In a robot's drive turret an upright spindle turns a level wheel axle through a right angle. This part sits on the axle and takes the drive. Distances along the axle are from the spindle's axis, radii from the axle's axis, in mm.
- Reduction 2:1 from a pinion with 8 teeth, module 0.6, tip radius 3.06, root radius 1.89. Its teeth occupy radii 4.4 to 6.3. Its plain end, 3.7 diameter, reaches in to radius 2.7.
- Axle: steel, 2 diameter, knurled. A shoulder of 3.2 diameter has its face at 0.25.
- The turret's wall at 8.8 can take the thrust.
- Free radius: 5.9.
- Torque: up to 50 mN·m at the pinion when the motor stalls, for about a second.
- Speed: 264 rpm, greased, with some dust.
- Quantity: 200,000 a year.

A crown gear meshes with a plain spur pinion and does not mind its exact height, which suits moulded parts better than a bevel pair. Twice eight gives 16 face teeth.

The stall puts 50/2.4 = 21 N on a tooth. The free radius allows teeth only from 4 to 5.6, so I tie their inner ends to a raised middle. With 21 N at the tip, 1.2 above a root section of 0.44 mm³, the stress is 57 MPa at the thick outer end. Acetal yields at about 65, so it stands this for a short stall. The raised middle ends at radius 4.1, clear of the pinion's teeth by 0.3.

The teeth push the gear away from the spindle. Its 4.4 mm hub therefore runs from the shoulder to within 0.08 of the turret's wall, which takes the thrust and keeps the mesh deep. The bore is 1.94, a press fit on the knurl.

Injection moulding forms the teeth directly in acetal, which runs well with little grease. The gate sits on the back of the disc, where its stub touches nothing.

CAD program (build123d, mm):

```python
"""Axle crown."""

import math
from build123d import *

WALL = 1.2
DRAFT = 1
GRIP = 0.06
LEAD_IN = 0.3
ADD = Mode.ADD
CUT = Mode.SUBTRACT
CENTRE = ((0, 0),)
TURRET_W = 20
AXLE_TEETH = 16
AXLE_TOOTH_Z = (-3.25, -2.4, -2.05)  # root, pitch plane and tip of the axle crown's teeth, from the spindle's axis
AXLE_TOOTH = {4: (0.6, 0.3, 0.2), 4.6: (0.6, 0.3, 0.2), 5.6: (0.97, 0.36, 0.13)}  # radius: half widths at those three heights
CROWN_PLAY = 0.08  # behind the axle crown's hub, which the teeth push against the turret's wall
SHAFT_D, GEAR_HUB_D = 2, 4.4
SHOULDER_T = 0.5
AXLE_CROWN_X = -SHOULDER_T / 2


def turned(profile, places=CENTRE, mode=ADD):
    """A profile of (r, z) or (r, z, fillet) corners, revolved about z."""
    with BuildPart() as drawn:
        with BuildSketch(Plane.XZ) as section:
            corners = [p[:2] for p in profile]
            clockwise = sum(a[0] * b[1] - a[1] * b[0] for a, b in zip(corners, corners[1:] + corners[:1])) < 0
            Polygon(*(corners[::-1] if clockwise else corners), align=None)
            for p in profile:
                if len(p) > 2:
                    fillet(section.vertices().sort_by_distance((*p[:2], 0))[0], p[2])
        revolve(axis=Axis.Z)
    with Locations(*places):
        add(drawn.part, mode=mode)


def peg(d, z0, z1, places=CENTRE, taper=DRAFT, mode=ADD):
    """A round boss or cored hole, d across at z0; it narrows toward z1 by the taper."""
    turned([(0, z0), (d / 2, z0), (d / 2 - abs(z1 - z0) * math.tan(math.radians(taper)), z1), (0, z1)], places, mode)


def bore(d, z0, z1, places=CENTRE, lead=LEAD_IN, taper=0.0):
    """A hole from its chamfered mouth at z0 to z1."""
    end_r = d / 2 - abs(z1 - z0) * math.tan(math.radians(taper))
    turned([(0, z0), (d / 2 + lead, z0), (d / 2, z0 + math.copysign(lead, z1 - z0)), (end_r, z1), (0, z1)], places, CUT)


def both(half):
    """A profile from its right half."""
    return [*half, *((-y, z) for y, z in reversed(half))]


back, (root_z, _, tip_z) = WALL + CROWN_PLAY - TURRET_W / 2, AXLE_TOOTH_Z
sections = [Wire.make_polygon([(r, y, z) for y, z in both(list(zip(widths, AXLE_TOOTH_Z)))]) for r, widths in AXLE_TOOTH.items()]
with BuildPart() as crown:
    peg(2 * max(AXLE_TOOTH) + 0.2, root_z - WALL, root_z, taper=0)
    peg(2 * min(AXLE_TOOTH) + 0.2, root_z, tip_z, taper=0)
    with PolarLocations(0, AXLE_TEETH):
        add(Solid.make_loft(sections, ruled=True))
    for end in (back, AXLE_CROWN_X):
        peg(GEAR_HUB_D, root_z, end)
    bore(SHAFT_D - GRIP, AXLE_CROWN_X, back, lead=0.15)

result = crown.part
```
